A rover's rocker turns on a steel shaft. A lever keyed to that shaft is clamped against the bearing by a locknut. We need the piece that goes on either side of the lever. Distances run along the shaft from the bearing's end face.

- Shaft: 25 mm, a sliding fit here.
- Bearing: only the inner ring may be touched; its face ends at 32 mm diameter. The housing stands 1.75 mm beyond the bearing, and the lever must clear it by 3 mm or more.
- Lever: aluminium, 20 mm thick. The shaft's keyseat runs 4 mm past each of its faces, and the clamping must bridge that.
- Locknut: M25 × 1.5 at 50 N m, about 10 kN; its face ends at 31.4 mm diameter.
- Room along the shaft: 8 mm on each side of the lever.
- Dusty air. Eight a year.

One ring serves both places, since the gap to the bearing and the gap to the nut ask for the same things. It is 6 mm thick. That spans the 4 mm keyseat run-out with 2 mm to spare, and holds the lever 4.25 mm off the housing.

The outside is 31 mm, inside both the bearing's inner ring and the nut's face, so it can't rub on the outer ring. The bore is 25.2 mm, to slide on without a press.

After 0.3 mm chamfers, each face bears from 25.8 to 30.4 mm diameter, about 200 mm². At 10 kN that is some 50 MPa, and a little more where the lever's keyway interrupts the face, which the aluminium stands. I turn it from C45 in two chuckings, which gives clean, square faces, and zinc plate it against damp.

CAD program (FreeCAD, mm):

```python
"""Pivot spacer."""

import FreeCAD as App
import Part
from FreeCAD import Vector

BEARING_D = 25
SPACER_D = 31
SPACER_T = 6


def stepped(d, end, lead, bore=False):
    """The side of a turned piece, as (r, z), with a lead-in on every outer corner."""
    way = 1 if bore else -1
    return [
        (d / 2 + way * lead, 0),
        (d / 2, lead),
        (d / 2, end - lead),
        (d / 2 + way * lead, end),
    ]


def section(outside, inside):
    """The half section between two sides, to be revolved."""
    points = [Vector(r, 0, z) for r, z in inside + outside[::-1]]
    return Part.Face(Part.makePolygon(points + points[:1]))


SPACER_OUT = stepped(SPACER_D, SPACER_T, lead=0.3)
SPACER_IN = stepped(BEARING_D + 0.2, SPACER_T, bore=True, lead=0.3)


def make_pivot_spacer():
    return section(SPACER_OUT, SPACER_IN).revolve(Vector(0, 0, 0), Vector(0, 0, 1), 360)


result = make_pivot_spacer()
Part.show(result)
```
